This upright forms the rear right corner of a wheeled medical tower. We need 150 a year, but its section should serve all four corners, 600 lengths; front corners hold cover edges on both inner faces.

Datum: tower axis, with x right, y rearward and z from the rail's foot. The top plate lies at z 1,030.

- Base: M6 screws from below at (161, 148) and (152, 123). Top plate: M6 at (161, 148).
- Deck bearers: against x = 143, M5 at y 137, z 39, 244, 406 and 774.
- Side cover: 2 mm sheet plus paint, entering at y = 114, x 180, 15° off the y axis. Its brackets take M4 at x 171, z 190, 590 and 990.
- Waist band: M4 on the outer side face at (178, 132), z 674.
- Earth: it passes from the deck bearers through the rail to the base, so these meet on bare metal.

Allow 500 N of downward shock in a van. The surface is wiped with disinfectant.

Six hundred straight lengths with slots and screw ports justify a die, so I extrude the rail in 6063-T6, saw it to 1,030 mm, drill and tap it in a jig and powder coat it. The threads are plugged for the coating, and the foot and the bearers' seats are masked, because powder there would cut the earth path. Turned end for end, the same section gives the opposite hand.

The section is a hollow corner of about 40 × 53 mm with 6 mm walls. That gives an M5 thread more than its own diameter of engagement, without inserts. Two screw ports run the full length and are tapped M6, 22 mm deep, where the end screws enter.

Each cover slot is 3 mm wide and 7 deep, so painted 2 mm sheet slides in. The outer face stands 1.8 mm proud of the cover and takes the knocks. At the rear one slot stays empty, which costs less than a second die.

The shock is no issue: 500 N over more than 300 mm² is under 2 MPa.

CAD program (CadQuery, mm):

```python
"""Rear right rail."""

import math
import cadquery as cq

THREADS = {3: (0.5, 2.5, 3.4, 2.5), 4: (0.7, 3.3, 4.5, 3), 5: (0.8, 4.2, 5.5, 4), 6: (1, 5, 6.6, 5), 8: (1.25, 6.8, 9, 6), 12: (1.75, 10.2, 13.5, 10)}
SHEET = 2
CASTOR_H = 116
BASE_H = 42
PAD_H = 2
FRONT_Y, SIDE_X, FACET = -190, 193, 15
FRONT_FLAT, SIDE_FLAT = 104, 140
TOWER_Z = CASTOR_H + BASE_H + PAD_H
RAIL_L, RAIL_X, RAIL_Y, RAIL_R, RAIL_PROUD = 1030, 143, 114, 30, 1.8
RAIL_WALL = 6
SLOT_W = 3
SLOT_DEPTH = 7
RAIL_PORTS, PORT_BOSS_R, PORT_THREAD = [(161, 148), (152, 123)], 6.5, 22  # screw ports for M6
RAIL_SCREW_Y = 137
COVER_BRACKET_ZS = {"Lower cover": (300, 660, 790), "Left cover": (350, 750, 1150), "Right cover": (350, 750, 1150), "Upper cover": (880, 1150)}
COVER_BRACKET_HOLES = (8.5, 18)
BAND_SCREW_Z, SEAT_S = 834, 64  # SEAT_S: middle of a rail's side face, from the cover's crease
POWER_Z, GENERATOR_Z, TRAY_Z, CONTROL_Z = 225, 430, 592, 960
LEVELS = (POWER_Z, GENERATOR_Z, TRAY_Z, CONTROL_Z)
SCREW_DROP = 26


def sin(angle):
    return math.sin(math.radians(angle))


def cos(angle):
    return math.cos(math.radians(angle))


def tan(angle):
    return math.tan(math.radians(angle))


def facet_y(x, out):
    """Where a front wing's plane, moved out, crosses x."""
    return FRONT_Y + (x - FRONT_FLAT / 2) * tan(FACET) - out / cos(FACET)


def facet_x(y, out):
    """Where a side wing's plane, moved out, crosses y."""
    return SIDE_X - (abs(y) - SIDE_FLAT / 2) * tan(FACET) + out / cos(FACET)


def tower_corner(out):
    x = (facet_x(0, out) + facet_y(0, out) * tan(FACET)) / (1 - tan(FACET) ** 2)
    return x, facet_y(x, out)


def rail_outline(grow=0):
    """The rail's full length as a solid bar, with only the tower's corner rounded."""
    corners = [(RAIL_X - grow, -RAIL_Y + grow), (RAIL_X - grow, facet_y(RAIL_X - grow, RAIL_PROUD + grow)), tower_corner(RAIL_PROUD + grow),
               (facet_x(RAIL_Y - grow, RAIL_PROUD + grow), -RAIL_Y + grow)]
    bar = cq.Workplane("XY").polyline([(x, -y) for x, y in corners]).close().extrude(RAIL_L)
    return bar.edges("|Z and >(1,1,0)").fillet(RAIL_R + grow)


# The room inside, around the bosses of the screw ports
bosses = cq.Workplane("XY").pushPoints(RAIL_PORTS).circle(PORT_BOSS_R).extrude(RAIL_L)
room = (
    rail_outline(-RAIL_WALL)
    .cut(bosses)
    .faces("<Z")
    .wires()
    .toPending()
    .offset2D(-2.5)
    .offset2D(2.5)
    .extrude(RAIL_L, combine=False)
)

# The extrusion, with two cover slots, of which a rear rail uses one, and two screw ports
rail = (
    rail_outline()
    .edges("|Z and (>X or >Y)")
    .fillet(0.5)
    .edges("|Z and <(1,1,0)")
    .fillet(2)
    .cut(room)
)

front = (RAIL_X, -facet_y(RAIL_X, -SHEET / 2), 0)
side = (facet_x(RAIL_Y, -SHEET / 2), RAIL_Y, 0)
slot = cq.Workplane("XY").rect(2 * SLOT_DEPTH, SLOT_W).extrude(RAIL_L).edges("|Z").fillet(0.4)
for point, angle in ((front, FACET), (side, 90 - FACET)):
    rail = rail.cut(slot.rotate((0, 0, 0), (0, 0, 1), -angle).translate(point))

rail = rail.cut(cq.Workplane("XY").pushPoints(RAIL_PORTS).circle(THREADS[6][1] / 2).extrude(RAIL_L))

# Tapped holes: screw ports, both at the foot and one at the top
rail = rail.cut(cq.Workplane("XY").pushPoints(RAIL_PORTS).circle(6 / 2).extrude(PORT_THREAD))
rail = rail.cut(cq.Workplane("XY", origin=(0, 0, RAIL_L)).pushPoints(RAIL_PORTS[:1]).circle(6 / 2).extrude(-PORT_THREAD))

# Tapped holes: levels
level_screws = (
    cq.Workplane("YZ", origin=(RAIL_X, 0, -TOWER_Z))
    .pushPoints([(RAIL_SCREW_Y, z - SCREW_DROP) for z in LEVELS])
    .circle(5 / 2)
    .extrude(RAIL_WALL + 2)
)

# Tapped hole: band, on the side face
crease = cq.Plane(
    origin=(SIDE_X, SIDE_FLAT / 2, BAND_SCREW_Z - TOWER_Z),
    xDir=(-sin(FACET), cos(FACET), 0),
    normal=(cos(FACET), sin(FACET), 0),
)
band_screw = (
    cq.Workplane(crease)
    .workplane(offset=RAIL_PROUD)
    .center(SEAT_S, 0)
    .circle(4 / 2)
    .extrude(-(RAIL_WALL + 2))
)

# Tapped holes: brackets of the right cover
bracket_screws = (
    cq.Workplane("XZ", origin=(facet_x(RAIL_Y, -SHEET) - COVER_BRACKET_HOLES[0], RAIL_Y, -TOWER_Z))
    .pushPoints([(0, z) for z in COVER_BRACKET_ZS["Right cover"]])
    .circle(4 / 2)
    .extrude(-(RAIL_WALL + 2))
)

result = rail.cut(level_screws).cut(band_screw).cut(bracket_screws)
```
